- Sits between the inner rings of two ball bearings on a wheel axle and carries the pressing force when the axle goes in.
- The axle is 20 mm and is pushed through after bearings and spacer are in place. Nobody can reach the spacer by then.
- The housing has a 41 mm bore between the bearings, 16 mm long, which sets the outer rings' distance.
- Inner rings: 20 mm bore, 28.6 mm across the shoulder. Seals and outer rings must not be touched.
- Pressing force up to 5 kN, which must not pass through the balls.
- Turns with the axle; sealed from the weather.
- 100 a year, two in each robot.

The length must equal the housing's shoulder, 16 mm, or the two bearings would be loaded against each other when the axle is pressed home.

The ends are 27 mm across, inside the 28.6 mm shoulder of the inner rings, so they clear the seals. The rings' bores have corners of about 1 mm, so each end touches only from 22 mm to the 26 mm at its outer chamfer, about 151 mm². 5 kN on that is 33 MPa, which aluminium 6061 carries easily, and it turns fast from bar.

A plain sleeve would drop to the bottom of the 41 mm bore and block the axle. So the middle 10 mm swells to a 40 mm belly, which lets the spacer sag by only 0.5 mm. The bore is 20.2 mm with 0.5 mm chamfers, and the axle's nose lifts it into line. Once the axle is in, the belly runs clear of the housing.

CAD program (OpenSCAD, mm):

```openscad
// Axle spacer.

$fn = 96;

AXLE_SPACER_L = 16;

// Turned section: [diameter, height] or [diameter, height, chamfer]
AXLE_SPACER = [
    [20.2, -AXLE_SPACER_L / 2, 0.5],
    [27, -AXLE_SPACER_L / 2, 0.5],
    [27, -5],
    [40, -5, 0.5],
    [40, 5, 0.5],
    [27, 5],
    [27, AXLE_SPACER_L / 2, 0.5],
    [20.2, AXLE_SPACER_L / 2, 0.5]
];

// Radius and height of each corner of a turned section, from [diameter, height] or [diameter, height, chamfer].
function contour(profile) =
    let (n = len(profile), points = [for (p = profile) [p[0] / 2, p[1]]])
    [for (k = [0 : n - 1])
        each len(profile[k]) > 2
            ? [for (i = [-1, 1])
                let (d = points[(k + i + n) % n] - points[k])
                points[k] + d / norm(d) * profile[k][2]]
            : [points[k]]];

rotate_extrude()
    polygon(contour(AXLE_SPACER));
```
